Inside an AGV wheel, three planets on fixed pins drive this ring, and the ring carries the wheel. The planets have 25 teeth of module 1.75, are 15.8 mm wide, and stand at 39.375 mm radius on the wheel's middle plane; two 110 × 140 × 16 bearings begin 9.5 mm either side of that plane, each followed by a 115 × 140 × 12 lip seal, and a rim of 156 mm bore slides over the ring from the motor side, where twelve M4 screws on a 148 mm circle hold it. It takes 7,850 N of wheel load and 168 N m, and 500 are built a year.

The planets' place and size ask for 2 × 39.375/1.75 + 25 = 70 internal teeth. At 168 N m each planet pushes with 168/(3 × 0.0613) = 914 N, so I take 42CrMo4 with the teeth induction hardened.

The section makes broaching possible: the tooth tips at 119.5 mm are the smallest bore, so the broach passes straight through. The toothed web is 17 mm wide, and shoulders of 135 mm either side of it back the bearings.

The ring turns under a load that keeps its direction, so the bearings' outer rings must not creep. Their seats are 139.98 mm, a press fit, ground in one holding to stay true to each other. The same bores run on to the ends, 37.5 mm from the middle, and hold the seals. The outside is 155.94 mm for the sliding rim, with twelve M4 threads, 10 mm deep, in one end.

CAD program (CadQuery, mm):

```python
"""Output ring."""

from math import atan2, cos, degrees, hypot, pi, radians, sin, sqrt, tan
import cadquery as cq

EDGE = 0.5  # chamfer of turned edges
SLIP = 0.03  # comes off a spigot
PITCH = {2: 0.4, 3: 0.5, 4: 0.7, 5: 0.8, 6: 1, 8: 1.25}  # ISO coarse threads
DRILL_POINT = 140
PRESSURE_ANGLE = 20
RIM_BORE = 156
RIM_SCREW_R = 74
RIM_SCREWS = range(0, 360, 30)
RIM_TAP = 10
RING_2 = (1.75, 70, 0, -0.08)
WHEEL_BEARING = (110, 140, 16)
WHEEL_SEAL = (115, 140, 12)
WEB_HALF = 9.5
TEETH_HALF = 8.5
SHOULDER_X = WEB_HALF + WHEEL_BEARING[2]
OUTPUT_HALF = SHOULDER_X + WHEEL_SEAL[2]  # the seals are pressed home on the bearings' outer rings
OUTPUT_OUTSIDE = [(RIM_BORE - 2 * SLIP, -OUTPUT_HALF, 1), OUTPUT_HALF]
WHEEL_SEAT = WHEEL_BEARING[1] - 0.02
OUTPUT_INSIDE = [(WHEEL_SEAT, -OUTPUT_HALF, 1), (135, -WEB_HALF), (119.5, -TEETH_HALF), (135, TEETH_HALF), (WHEEL_SEAT, WEB_HALF, 1), OUTPUT_HALF]


def polar(r, angle):
    return r * cos(radians(angle)), r * sin(radians(angle))


def contour(steps, inside=False):
    """(radius, z) along a stepped cylinder: (diameter, start[, chamfer]) for each step, then the end. Outer corners are chamfered."""
    rows, way, points = steps[:-1], -1 if inside else 1, []
    for k, (d, start, *edge) in enumerate(rows):
        end, ends = rows[k + 1][1] if k + 1 < len(rows) else steps[-1], []
        for other, z, along in ((k - 1, start, 1), (k + 1, end, -1)):
            drop = way * (d - rows[other][0]) / 2 if 0 <= other < len(rows) else 10
            size = min(edge[0] if edge else EDGE, 0.6 * drop)
            ends += [(d / 2 - way * size, z), (d / 2, z + along * size)][::along] if size > 0 else [(d / 2, z)]
        points += ends
    return points


def turned(points):
    """A half section of (radius, z) points, revolved about Z."""
    return cq.Workplane("XZ").polyline(points).close().revolve(360, (0, 0, 0), (0, 1, 0))


def tapped(d, depth):
    """A tapped hole up from z = 0; the drill goes two and a half pitches deeper."""
    drill_r, drilled = tap_drill(d) / 2, depth + 2.5 * PITCH[d]
    point = drilled + drill_r / tan(radians(DRILL_POINT / 2))
    return turned([(0, 0), (d / 2, 0), (d / 2, depth), (drill_r, depth), (drill_r, drilled), (0, point)])


def tap_drill(d):
    return round(d - PITCH[d] + 0.01, 1)


def flank(gear, low, high, count=6):
    """(radius, half the tooth's angle) up an involute flank."""
    module, teeth, shift, backlash = gear
    alpha, pitch_r = radians(PRESSURE_ANGLE), module * teeth / 2
    base_r = pitch_r * cos(alpha)
    at_base = (module * (pi / 2 + 2 * shift * tan(alpha)) - backlash) / (2 * pitch_r) + tan(alpha) - alpha
    first, last = (sqrt(max(r / base_r, 1) ** 2 - 1) for r in (low, high))
    rolls = [sqrt(first ** 2 + (last ** 2 - first ** 2) * k / (count - 1)) for k in range(count)]
    return [(base_r * hypot(1, t), degrees(at_base - t + atan2(t, 1))) for t in rolls]


def gear_radii(gear):
    """Root and tip radius; for an internal gear, those of the room inside it."""
    module, teeth, shift, backlash = gear
    below, above = (1, 1.25) if backlash < 0 else (1.25, 1)
    return module * (teeth / 2 + shift - below), module * (teeth / 2 + shift + above)


def toothed(gear):
    """Outline of an involute gear, one tooth on +X."""
    teeth, (root, tip) = gear[1], gear_radii(gear)
    side, step = flank(gear, root, tip), 360 / teeth
    outline = cq.Workplane("XY").moveTo(*polar(root, -side[0][1]))
    for k in range(teeth):
        at = 360 * k / teeth
        outline = (
            outline
            .spline([polar(r, at - a) for r, a in side[1:]], includeCurrent=True)
            .threePointArc(polar(tip, at), polar(tip, at + side[-1][1]))
            .spline([polar(r, at + a) for r, a in side[-2::-1]], includeCurrent=True)
            .threePointArc(polar(root, at + step / 2), polar(root, at + step - side[0][1]))
        )
    return outline.close()


ring = turned(contour(OUTPUT_OUTSIDE) + contour(OUTPUT_INSIDE, True)[::-1])

room = toothed(RING_2).extrude(WEB_HALF)
ring = ring.cut(room).cut(room.mirror("XY"))

rim_hole = tapped(4, RIM_TAP).val()
rim_holes = (
    cq.Workplane("XY", origin=(0, 0, -OUTPUT_HALF))
    .pushPoints([polar(RIM_SCREW_R, a) for a in RIM_SCREWS])
    .eachpoint(lambda place: rim_hole.moved(place), True)
)
result = ring.cut(rim_holes)
```
